Under a small camera drone, one removable piece closes the belly and carries two circuit boards, so that they can be serviced together. Datum: x from the middle, y aft, z up from the ground, in mm.
- The belly's opening spans x ±13.45, y 6.65 to 80.75. Its outer face is at z 14. Recesses beside it, roofed at z 16.5, have pilots for 1.4 x 4 screws at (±15.8, 20) and (±15.8, 76).
- Flight board: underside at z 19.8, holes at (±10.3, 9.8) and (±10.3, 39.4).
- Radio board: underside at z 18, holes at (9.3, 53.4) and (-9.3, 78.6). Its heat sink's fins, 19.8 x 21 about (0, 66), must reach the open air at z 10. Together they weigh 9.5 g.
- A 6.4 square camera looks down at (-7.8, 46.8). A 6 mm key is pressed at (0, 32.6).
- A screwdriver must reach (±13.8, 66.3) from below.
- Landings at 11 g, air up to 40 °C, 60,000 a year.

The cover is a tray for boards as much as a lid. It is moulded in ABS, with a 1.5 mm floor flush with the belly. All bosses rise from the inner face, so the tool needs no slides.

Four ears reach past the opening's edge into the belly's recesses. Each is 2.5 mm high with a 1.3 mm deep well, so the screw heads lie flush over 1.2 mm of plastic and the threads get 2.8 mm of grip.

Four bosses end at z 19.8 for the flight board and two at z 18 for the radio. The radio and its sink press down on their two bosses with 0.0095 x 11 x 9.81 = 1 N in a landing, which these and the four ears' screws bear easily. The fins pass through a window 0.25 mm larger on each side, so that air reaches them directly. A low frame locates the camera over a 4.2 mm hole. Two slots beside it vent the boards, and a round notch in each long edge lets the screwdriver through.

The part in CadQuery (millimetres):

```python
"""Belly cover. Carries flight board, radio board (VIDEO in the code), key and downward camera. Their cables all come in
at its front end, so that it swings down to be unplugged while the belly, which closes the arms' hinges, stays on."""

import math
import cadquery as cq

WALL = 1.5
THIN = 1.2
DRAFT = 1
PLAY = 0.1
BODY_WELL = 4.3
SMALL_PILOT = 1.1
SMALL_HOLE = 1.7
SMALL_WELL = 3.1
SMALL_BOSS = 3.3
BELLY_Z = 14
CHIN_Z = 43
SEAM_DROP = (44, 50.5)
PAD_Y = 66.3
BELLY_R = 2.4  # the round of its lower edge
TAIL_SCREW = (13.8, PAD_Y)
BOARD_T = 1.2
FLIGHT_AT = (0, 24.6, 21)
FLIGHT_HOLES = [(s * 10.3, y) for y in (-14.8, 14.8) for s in (1, -1)]
VIDEO_AT = (0, 66, 18)
VIDEO_HOLES = [(9.3, -12.6), (-9.3, 12.6)]
SINK = (20, 21)
FINS = 8
FIN_T = 0.9
FIN_PITCH = 2.7
KEY_Y, KEY_D, FLOW_AT, FLOW_W = FLIGHT_AT[1] + 8, 6, (-7.8, 46.8), 6.4
COVER_X, COVER_Y, COVER_SCREWS, COVER_EAR = 13.3, (6.8, 80.6), [(15.8, 20), (15.8, 76)], 2.5


def lean(height, angle=DRAFT):
    return abs(height) * math.tan(math.radians(angle))


def level(z, x=0, y=0):
    return cq.Workplane("XY", origin=(x, y, z))


def both(points):
    return [(s * x, y) for x, y in points for s in (1, -1)]


def rounded(w, h, r):
    return cq.Sketch().rect(w, h).vertices().fillet(r)


def belly_tub():
    """The belly's cross-section between its front and the seam's drop."""
    return (
        cq.Workplane("XZ")
        .polyline([(-19.7, BELLY_Z), (19.7, BELLY_Z), (22.1, CHIN_Z), (-22.1, CHIN_Z)])
        .close()
        .extrude(SEAM_DROP[0], both=True)
        .edges("|Y")
        .edges("<Z")
        .fillet(BELLY_R)
    )


BELLY_VENTS = (44.6, 48.6)


def cover_ear(at):
    """The front ears follow the belly's round lower edge; at the rear ones the belly is wider."""
    (x, y), r = at, SMALL_WELL / 2 + 1
    x0, x1 = COVER_X - 3, x + r
    ear = level(BELLY_Z, (x0 + x1) / 2, y).placeSketch(rounded(x1 - x0, 2 * r, 2)).extrude(COVER_EAR, taper=DRAFT)
    return ear.intersect(belly_tub()) if y < SEAM_DROP[0] else ear


floor = BELLY_Z + WALL
cover = (
    level(BELLY_Z, 0, sum(COVER_Y) / 2)
    .placeSketch(rounded(2 * COVER_X, COVER_Y[1] - COVER_Y[0], 1.5))
    .extrude(WALL, taper=DRAFT)
)

for at in COVER_SCREWS:
    ear = cover_ear(at)
    cover = cover.union(ear).union(ear.mirror("YZ"))
screws = both(COVER_SCREWS)
cover = cover.cut(level(BELLY_Z - 1).pushPoints(screws).circle(SMALL_WELL / 2).extrude(1 + COVER_EAR - THIN))
cover = cover.cut(level(BELLY_Z).pushPoints(screws).circle(SMALL_HOLE / 2).extrude(WALL + 2))

for (x, y, z), holes in (((*FLIGHT_AT[:2], FLIGHT_AT[2] - BOARD_T), FLIGHT_HOLES), (VIDEO_AT, VIDEO_HOLES)):
    height = z - (floor - 0.3)
    bosses = (
        level(floor - 0.3, x, y)
        .pushPoints(holes)
        .circle(SMALL_BOSS / 2 + lean(height))
        .extrude(height, taper=DRAFT)
    )
    pilots = level(z - 3.3, x, y).pushPoints(holes).circle(SMALL_PILOT / 2).extrude(3.3)
    cover = cover.union(bosses).cut(pilots)

fin_window = (
    level(BELLY_Z - 1, *VIDEO_AT[:2])
    .rect((FINS - 1) * FIN_PITCH + FIN_T + 0.5, SINK[1] + 0.5)
    .extrude(1 + WALL + 0.2)
)
vents = (
    level(BELLY_Z - 1)
    .pushPoints([(5, y) for y in BELLY_VENTS])
    .rect(11, 1.8)
    .extrude(WALL + 2)
    .edges("|Z")
    .fillet(0.8)
)
cover = cover.cut(fin_window).cut(vents)

flow_foot = FLOW_W + 2.6 + 2 * lean(2.8)
flow_boss = level(floor - 0.3, *FLOW_AT).rect(flow_foot, flow_foot).extrude(2.8, taper=DRAFT)
flow_in, flow_top = FLOW_W + 0.2, FLOW_W + 0.2 + 2 * lean(3)
flow_well = (
    level(floor, *FLOW_AT)
    .rect(flow_in, flow_in)
    .workplane(offset=3)
    .rect(flow_top, flow_top)
    .loft(ruled=True)
)
cover = cover.union(flow_boss).cut(flow_well)

# A driver reaches the tail screws through the last of these and the empty battery bay.
for points, d in (([FLOW_AT], 4.2), ([(0, KEY_Y)], KEY_D + 0.4), (both([TAIL_SCREW]), BODY_WELL + PLAY)):
    cover = cover.cut(level(BELLY_Z - 1).pushPoints(points).circle(d / 2).extrude(1 + WALL + 0.5))

result = cover
```
